- Joins one end of a removable front panel to the side wall of a machine base. The panel must come off forward, with screws reached from outside.
- Datum: x = 0 on the inside of the panel's end cap, positive outward; y from the front edge of the base's flat top, which lies on the panel 12 mm ahead of the side wall, positive to the rear.
- End cap: sheet 3.04 mm thick, with M4 clearance holes at y −9 and 5. It ends at y 12, against the side wall. Inside it, the panel's front wall reaches back to y −17.
- Side wall: starts at y 12. Its outer skin is 2.1 mm thick and flush outside with the cap; clearance holes for M4 at y 64 and 90. The hollow behind the skin is 57 mm high and 14.9 mm deep.
- All four holes lie on one level.
- Load: a 100 N pull on the panel, possibly all at one end.
- Dry, indoors; 120 a year.

The cap and the skin are flush outside but differ in thickness, so their inner faces are 0.94 mm apart. A flat strip would pull one of them out of line. This tongue is milled from 6061 plate with a step of 0.94 mm: 7 mm thick behind the cap and 7.94 mm behind the skin.

The step lies at y 14, 2 mm behind the cap's rear edge, so the thicker part does not press on the cap. The strip runs from y −15 to 98 and is 16 mm high, which leaves 41 mm to spare in the 57 mm hollow. Its corners have a 3 mm radius, but only as seen from the side. Outward there is no room: the strip's face lies in line with the skin's inner face, so with ordinary tolerances a square rear end can catch on the skin's front edge. The outer edge of the rear end therefore has a 1 mm chamfer, so that the strip enters 1 mm clear of the skin's inner face.

All four holes are tapped M4 right through. An M4 x 10 screw then ends within the metal at both thicknesses, and nobody has to hold a nut inside a closed wall.

The model, in FreeCAD:

```python
"""Nose tongue. x = 0 on the nose cap; its stepped end lies behind the skin of the base's side"""

import FreeCAD as App
import Part
from FreeCAD import Vector

X, Y, Z = Vector(1, 0, 0), Vector(0, 1, 0), Vector(0, 0, 1)
PANEL_T = 3.04
SIDE_SKIN = 2.1
SIDE_FRONT = 12
TONGUE_Y = (-15, 98)
TONGUE_H = 16
TONGUE_T = 7
TONGUE_LEAD = 1  # chamfer that leads the rear end in behind the skin
TONGUE_CAP_SCREWS, TONGUE_SIDE_SCREWS = (-9, 5), (64, 90)


def block(x, y, z):
    return Part.makeBox(x[1] - x[0], y[1] - y[0], z[1] - z[0], Vector(x[0], y[0], z[0]))


def tapped_through(m, spots, way, depth):
    return [Part.makeCylinder(m / 2, depth, p, way) for p in spots]


(front, rear), step = TONGUE_Y, PANEL_T - SIDE_SKIN
bottom, top = -TONGUE_H / 2, TONGUE_H / 2

tongue = block((-TONGUE_T, step), TONGUE_Y, (bottom, top))
corners = [e for e in tongue.Edges if e.BoundBox.XLength > TONGUE_T / 2]
tongue = tongue.makeFillet(3, corners)
tongue = tongue.cut(block((0, step + 1), (front - 1, SIDE_FRONT + 2), (bottom - 1, top + 1)))

lead = Part.makePolygon([
    Vector(step - 2 * TONGUE_LEAD, rear + TONGUE_LEAD, bottom),
    Vector(step + TONGUE_LEAD, rear - 2 * TONGUE_LEAD, bottom),
    Vector(step + TONGUE_LEAD, rear + TONGUE_LEAD, bottom),
    Vector(step - 2 * TONGUE_LEAD, rear + TONGUE_LEAD, bottom),
])
tongue = tongue.cut(Part.Face(lead).extrude(Z * TONGUE_H))

holes = tapped_through(4, [Vector(0, y, 0) for y in TONGUE_CAP_SCREWS], -X, TONGUE_T)
holes += tapped_through(4, [Vector(step, y, 0) for y in TONGUE_SIDE_SCREWS], -X, TONGUE_T + step)
for hole in holes:
    tongue = tongue.cut(hole)

result = tongue.removeSplitter()
Part.show(result)
```
